A lance positioner's mast has two upright aluminium rails. At the foot, one of these parts holds each rail to a central web. Heights count from the rail's lower end, x forward from the rail's centreline.

- Rail: two ribs bear on the part's outer face, at x = ±28 mm.
- Clamps: four per rail, pulling the ribs against the part. They cover x = ±26 to ±66 mm, at heights 0 to 54 and 110 to 164 mm.
- Clamp bolts: M8, at x = ±46 mm and heights 13, 41, 123 and 151 mm, with heads on the inner side.
- Web: 12 mm thick, from x = 10 to 22 mm, 164 mm high, welded to the inner face.
- Load from each rail: 370 N m sideways together with 290 N m of twist about its length, or 360 N m fore and aft.

The place is wet and gritty. Two per machine, 80 a year.

Sideways bending and twist both try to peel the rail off. Between the two clamp heights, 110 mm apart, 370 N m becomes 3.4 kN, half of it on the rear rib. The twist adds 290 / 0.056 / 2 = 2.6 kN there. That rib lies 38 mm behind the web, so the plate bends with 4.3 kN × 38 = 163 N m. Half the height, 82 mm, at 10 mm thickness has 1,370 mm³: about 119 MPa, half the yield. S235 carries that and welds to the web without trouble.

The outline is a plain rectangle, 136 × 164 mm with 3 mm corners. The width backs the clamps' outer ends with 2 mm to spare, and the height matches clamps and web. Being symmetrical front to back and top to bottom, the same plate fits left and right.

The laser cuts the outline. The eight 9 mm bolt holes are drilled.

CAD program (CadQuery, mm):

```python
"""Mast plate."""

import cadquery as cq

BOTH = (-1, 1)
MAST_PLATE_T = 10
MAST_PLATE_W = 136
MAST_FOOT_H = 164
CLAMP_BOLT_X = 46
CLAMP_BOLTS = 28
CLAMP_ZS = (27, 137)
CLEAR = {3: 3.4, 4: 4.5, 5: 5.5, 6: 6.6, 8: 9, 10: 11, 12: 13.5}


def make_mast_plate():
    return (
        cq.Workplane("XY")
        .center(0, MAST_FOOT_H / 2)
        .rect(MAST_PLATE_W, MAST_FOOT_H)
        .extrude(MAST_PLATE_T)
        .edges("|Z")
        .fillet(3)
        .faces(">Z")
        .workplane(origin=(0, 0, MAST_PLATE_T))
        .pushPoints([(a * CLAMP_BOLT_X, z + b * CLAMP_BOLTS / 2) for a in BOTH for b in BOTH for z in CLAMP_ZS])
        .hole(CLEAR[8])
    )


result = make_mast_plate()
```
